- End cap of a Ø60 mm pressure tube in a swimming robot. It also carries the sliding-battery unit inside, which is drawn out with it.
- Ten a year.
- Axes from the tube's centre: x sideways, y up.
- The tube's seal bore is 56 mm. Its flange is Ø88 mm, with six M3 threads on a 38 mm radius. A foam gasket, squeezed to 1 mm, lies between flange and cap.
- Two guide rods stand at x = ±17, y = 5 mm, and each clamps a 3 mm plastic foot of the motor's mount to the inner face. Each ends in an M3 stud that reaches 4.5 mm into the cap and pulls with up to 75 N when the slide runs against its front stop.
- One M14 cable socket at y = −13 mm, with an 18 mm nut inside, 4 mm thick.
- O-rings: 2.5 mm cord.
- No leak path is allowed at the rods. Water to 5 m.

The rods decide the section. A hole right through would need its own seal, so the studs go into blind threads, and the floor is thickened to 8 mm to hold them while the rim stays 3.5 mm.

Each hole is drilled 6 mm deep and tapped 5.25 mm, so a 4.5 mm stud never bottoms. About 1.25 mm of metal stays between the drill's point and the water. At 75 N an M3 stud carries 75/5 = 15 MPa.

The cap is turned from 6061-T6, drilled in a jig and anodised. Its plug is 55.8 mm across, with two O-ring grooves on 52 mm floors. That leaves 2 mm for 2.5 mm cord, a squeeze of 20%.

The plug is bored to 49.6 mm inside. The socket's nut, 13 mm off centre and 10.4 mm to its corners, reaches 23.4 mm and clears that 24.8 mm radius.

Two tapped holes in the rim jack the cap off its seals.

The part in build123d (millimetres):

```python
"""Side rear cap. cap() also makes the robot's three other caps, so some sizes here are only theirs."""

import math
from build123d import *

MID_SEAT = 79
SIDE_SEAT = 56
MID_CAP_D, SIDE_CAP_D = 118, 88
CAP_T, CAP_SCREWS, CAP_SCREW_INSET = 3.5, 6, 6
SPIGOT_L, SPIGOT_PLAY, SPIGOT_WALL = 15, 0.2, 3.2
GROOVE_DEPTH = 2
GROOVE_W = 3.3
GROOVES = (4, 9)
REAR_FLOOR = 8  # thick enough for blind threads
PORT_THREAD_D, TETHER_THREAD_D, PORT_PLAY, PORT_CIRCLE = 10, 14, 0.2, 27  # M10 penetrators round the tether's M14
MID_REAR_PORTS = [(0, 0)] + [(PORT_CIRCLE * math.cos(math.radians(60 * k)), PORT_CIRCLE * math.sin(math.radians(60 * k))) for k in range(6)]
MID_FRONT_PORTS = [(0, 20), (-20, 0), (20, 0), (0, -20)]  # hose, depth sensor, switch, vent
SIDE_PORT, SOCKET_PORT = (0, -12), (0, -13)  # a side tube's vent, and the M14 socket for its cable
WIDE_PORTS = [MID_REAR_PORTS[0], SOCKET_PORT]
TETHER_ANCHORS = [(0, -16), (0, 16)]
M3_CLEAR = 3.4
RACK_RODS = [(x, z) for x in (-27, 27) for z in (-18, 18)]
RACK_THREAD = 4.5
GUIDE_X = 17
GUIDE_Z = 5
UP = (Align.CENTER, Align.CENTER, Align.MIN)
CUT = Mode.SUBTRACT


def facing(origin, z, x=None):
    return Plane(origin=origin, z_dir=z, x_dir=x).location


def half_section(points):
    """The face to revolve about Z, through points (radius, z)."""
    return Face(Wire.make_polygon([(r, 0, z) for r, z in points]))


def boss(d, start, end, mode=Mode.ADD):
    along = Vector(end) - Vector(start)
    with Locations(facing(start, along)):
        Cylinder(d / 2, along.length, align=UP, mode=mode)


def hole(d, start, end):
    boss(d, start, end, CUT)


def bolt_circle(cap_d):
    r = cap_d / 2 - CAP_SCREW_INSET
    return [(r * math.cos(2 * math.pi * k / CAP_SCREWS), r * math.sin(2 * math.pi * k / CAP_SCREWS)) for k in range(CAP_SCREWS)]


def jack_holes(cap_d):
    """Two of its own screws, driven into these against the flange, push a cap off its O-rings"""
    return [(0, s * (cap_d / 2 - CAP_SCREW_INSET)) for s in (-1, 1)]


def port_d(x, y):
    return (TETHER_THREAD_D if (x, y) in WIDE_PORTS else PORT_THREAD_D) + PORT_PLAY


def cap(d, seat_d, floor, ports, rods=()):
    """z = 0 lies on the gasket; the spigot points to -z."""
    spigot, root, inside = (seat_d - SPIGOT_PLAY) / 2, seat_d / 2 - GROOVE_DEPTH, seat_d / 2 - SPIGOT_WALL
    outline = [(0, CAP_T), (d / 2 - 0.5, CAP_T), (d / 2, CAP_T - 0.5), (d / 2, 0), (spigot, 0)]
    for g in GROOVES:
        outline += [(spigot, -g), (root, -g), (root, -g - GROOVE_W), (spigot, -g - GROOVE_W)]
    outline += [(spigot, 1 - SPIGOT_L), (spigot - 0.5, -SPIGOT_L), (inside, -SPIGOT_L), (inside, CAP_T - floor), (0, CAP_T - floor)]
    with BuildPart() as part:
        revolve(half_section(outline), Axis.Z)
        with Locations(*bolt_circle(d)):
            Hole(M3_CLEAR / 2)
        with Locations(*jack_holes(d)):
            Hole(1.5)
        for x, y in ports:
            hole(port_d(x, y), (x, y, CAP_T), (x, y, CAP_T - floor))
        for x, y in rods:  # blind M3 holes, on this cap for the guide rods' studs
            hole(3, (x, y, CAP_T - floor), (x, y, CAP_T - floor + RACK_THREAD + 0.75))
            hole(2.5, (x, y, CAP_T - floor), (x, y, CAP_T - floor + RACK_THREAD + 1.5))
    return part.part


GUIDE_RODS = [(-GUIDE_X, GUIDE_Z), (GUIDE_X, GUIDE_Z)]
CAPS = {"middle rear": (MID_CAP_D, MID_SEAT, REAR_FLOOR, MID_REAR_PORTS, RACK_RODS + TETHER_ANCHORS), "middle front": (MID_CAP_D, MID_SEAT, CAP_T, MID_FRONT_PORTS, []),
        "side rear": (SIDE_CAP_D, SIDE_SEAT, REAR_FLOOR, [SOCKET_PORT], GUIDE_RODS), "side front": (SIDE_CAP_D, SIDE_SEAT, CAP_T, [SIDE_PORT], [])}

result = cap(*CAPS['side rear'])
```
